Two of these run lengthwise in a rescue boat's V-bottom, 400 a year, and carry the battery's tray and, behind a bulkhead, a shelf of electrics. Taking x aft from the front bulkhead's back face and heights from the hull's base line, the bottom under the outer face lies at 49.5 mm at x = 0, 32.6 at 237, 40.9 at 440 and 47.9 at 562, in a fair curve, and falls towards the keel; the groove inside a spray rail crosses below it from about x = 30 to 160, and is 4 mm deep at 67; the tray's underside is at 55 as far as x = 437, and the shelf's at 92 from 440 to 562. The bulkhead between them has a slot 3.6 mm wide and open up to 55.3, two battery straps of 25 x 1.5 mm pass under the tray at x = 208 and 348, and a hard landing presses the pack, between x = 153 and 403, down with 2.4 kN on the pair. Methacrylate glue, which fills up to 3 mm, holds them to the skin, the tray and the shelves.

Each stringer fills the wedge between a curved bottom and two level floors. A profile laser-cut from 3 mm ASA sheet does this in one piece and passes the 3.6 mm slot.

The foot is a spline along the bottom under the outer face, where the V is higher. The inner edge then stands slightly clear of the skin instead of holding the piece up, and glue fills the wedge of 1.4 to 1.9 mm below it. Only over the rail's groove does the gap outgrow the glue's 3 mm: under the inner edge from about x = 40 to 95, and under the foot's whole thickness for some 20 mm near x = 70. There the foot may span a gap, and that lies ahead of the pack. The top runs at 55 mm and steps to 92 only at x = 440, behind the bulkhead, so the low part fits through the slot.

Two notches, 30 mm long and 3 mm deep, let the straps pass under the tray. Under the pack, 250 - 60 = 190 mm of edge still bears: 1,200 N / (190 x 3) = 2.1 MPa, which is low for ASA. The front end is only about 5 mm deep, but it lies ahead of the pack.

CAD program (build123d, mm):

```python
"""Stringer. Here x is 423 at the front bulkhead's back face, y is the height above the base line, and z runs through the sheet."""

import math
from build123d import *

WALL = 3
FLARE = 6
STATION_0, STATION_STEP = 20, 80
LINES = [(188, 30, 221), (121, 66, 177), (81, 97, 153), (49, 122, 132), (24, 141, 118), (11, 154, 109), (2, 162, 102), (-2, 167, 97),
         (-3, 168, 94), (1, 168, 92), (9, 168, 91), (14, 168, 92), (19, 168, 97), (24, 168, 102), (29, 168, 107), (34, 168, 112)]
FRAME_T = 3
FORE_BULKHEAD_X, AFT_BULKHEAD_X = 420, 860
STRINGER_Y, TRAY_Z, SHELF_Z, SHELF_AFT = 53, 55, 92, 985  # the pack lies as low as the V allows, for stability
BATTERY_X = 701
BATTERY_STRAPS = (-70, 70)
CUT = Mode.SUBTRACT


def lines_at(x):
    """Keel height, chine half-breadth and chine height on fair curves that follow the stations closely, not exactly."""
    u = (x - STATION_0) / STATION_STEP
    k = min(max(int(u), 0), len(LINES) - 2)
    t = u - k
    rows = [[2 * a - b for a, b in zip(*LINES[:2])], *LINES, [2 * b - a for a, b in zip(*LINES[-2:])]][k:k + 4]
    weights = ((1 - t) ** 3, 3 * t ** 3 - 6 * t ** 2 + 4, -3 * t ** 3 + 3 * t ** 2 + 3 * t + 1, t ** 3)
    return [sum(w * row[i] for w, row in zip(weights, rows)) / 6 for i in range(3)]


def vee(x, inset):
    """Keel height, slope of the bottom and the chine, so far inside the skin."""
    keel, y, z = lines_at(x)
    dk, dy, dz = (b - a for a, b in zip(lines_at(x - 0.5), lines_at(x + 0.5)))
    rise, flare = math.atan2(z - keel, y), math.tan(math.radians(FLARE))
    s, c = math.sin(rise), math.cos(rise)
    low = keel + inset * math.hypot(1, dk * c) / c
    slope = (z + inset * math.hypot(1, dz * c - dy * s) / c - low) / y
    side = (y - inset * math.hypot(1, dy - dz * flare) + (low - z) * flare) / (1 - slope * flare)
    return low, slope, side, low + slope * side


def bottom(x, y, inset=0):
    low, slope = vee(x, inset)[:2]
    return low + slope * abs(y)


fore, step = FORE_BULKHEAD_X + FRAME_T, AFT_BULKHEAD_X + FRAME_T
stations = [fore + (SHELF_AFT - fore) * k / 24 for k in range(25)]
foot = [(x, bottom(x, STRINGER_Y + FRAME_T / 2, WALL)) for x in stations]
with BuildPart() as part:
    with BuildSketch():
        with BuildLine():
            Spline(foot)
            Polyline(foot[-1], (SHELF_AFT, SHELF_Z), (step, SHELF_Z), (step, TRAY_Z), (fore, TRAY_Z), foot[0])
        make_face()
        with Locations([(BATTERY_X + x, TRAY_Z) for x in BATTERY_STRAPS]):
            Rectangle(30, 6, mode=CUT)
    extrude(amount=FRAME_T)

result = part.part
```
